The steered front wheels of our indoor robot car need a tyre that grips sideways and rolls easily. It must soften small bumps without air pressure.

The rim is 60 mm in diameter and 24 mm wide. It has two bead grooves, 56 mm in diameter at the bottom, from 8.2 to 10.8 mm either side of the middle plane. The tyre is glued to the rim. The outside diameter must be 82 mm, because it sets the car's height. Width may reach 30 mm.

Each tyre carries about 4 N when driving and 70 N when a student leans on the car. It turns at up to 1,700 rpm on vinyl, wood and short carpet. Quantity: 200 a year.

Without air, the rubber itself carries the load, so I make a hollow carcass and put its stiffness in the wall. The crown is 2.9 mm thick in the middle, and the side walls a little over 2 mm. The walls bulge to 25.7 mm overall width and run into 2.6 mm beads that fill the rim's grooves.

Natural rubber grips smooth floors and springs back well. It is press moulded round a core; the inside is open between the beads, so the tyre can be stretched off it.

The tread has four grooves right round the tyre. Their edges resist side slip when the wheel steers, yet don't interrupt rolling. Each is 1.5 mm deep and leaves about 1.4 mm of rubber below its middle. The outer two have level floors over a sloping crown, so the rubber thins to 1.1 mm at their edges nearer the middle plane. The grooves widen from 1.3 mm at the floor to about 1.8 mm at the surface, so they release from the mould. The crown drops 2.6 mm towards its edges, which eases the turn-in.

CAD program (CadQuery, mm):

```python
"""Front tyre."""

import cadquery as cq

FRONT_TYRE_R = 41
FRONT_RIM_R = 30
FLANGE = 2
RIM_LIP = 1.2
BEAD = 2.6
FRONT_RIM_HALF = 12
GROOVES_AT, GROOVE_W, GROOVE_DEPTH = (-6.6, -2.2, 2.2, 6.6), 1.7, 1.5
CROWN_HALF = 9.8
CROWN_DROP = 2.6


def spin(section):
    """Revolves a section in (radius, Z) about Z."""
    return section.revolve(360, (0, 0, 0), (0, 1, 0))


half, r = FRONT_RIM_HALF, FRONT_TYRE_R
lip = half - RIM_LIP

# side walls and crown, outside
tyre = spin(
    cq.Workplane("XZ")
    .moveTo(FRONT_RIM_R - FLANGE, lip)
    .lineTo(FRONT_RIM_R + 0.1, lip)
    .lineTo(FRONT_RIM_R + 0.1, half - 0.2)
    .threePointArc((34, half + 0.8), (r - CROWN_DROP, CROWN_HALF))
    .threePointArc((r, 0), (r - CROWN_DROP, -CROWN_HALF))
    .threePointArc((34, -half - 0.8), (FRONT_RIM_R + 0.1, -half + 0.2))
    .lineTo(FRONT_RIM_R + 0.1, -lip)
    .lineTo(FRONT_RIM_R - FLANGE, -lip)
    .close()
)

# the hollow, open towards the rim between the beads
hollow = spin(
    cq.Workplane("XZ")
    .moveTo(FRONT_RIM_R - FLANGE - 1, lip - BEAD)
    .lineTo(FRONT_RIM_R + 0.5, lip - BEAD)
    .lineTo(33, half - 1.3)
    .threePointArc((34.8, half - 1.8), (r - 4.9, half - 3.4))
    .threePointArc((r - 2.9, 0), (r - 4.9, -half + 3.4))
    .threePointArc((34.8, -half + 1.8), (33, -half + 1.3))
    .lineTo(FRONT_RIM_R + 0.5, -lip + BEAD)
    .lineTo(FRONT_RIM_R - FLANGE - 1, -lip + BEAD)
    .close()
)
tyre = tyre.cut(hollow)

for z in GROOVES_AT:
    floor = r - GROOVE_DEPTH - CROWN_DROP * (z / CROWN_HALF) ** 2
    groove = [
        (floor + up, z + s * (GROOVE_W / 2 + flare))
        for up, flare, s in ((0, -0.2, -1), (0, -0.2, 1), (3, 0.3, 1), (3, 0.3, -1))
    ]
    tyre = tyre.cut(spin(cq.Workplane("XZ").polyline(groove).close()))

result = tyre
```
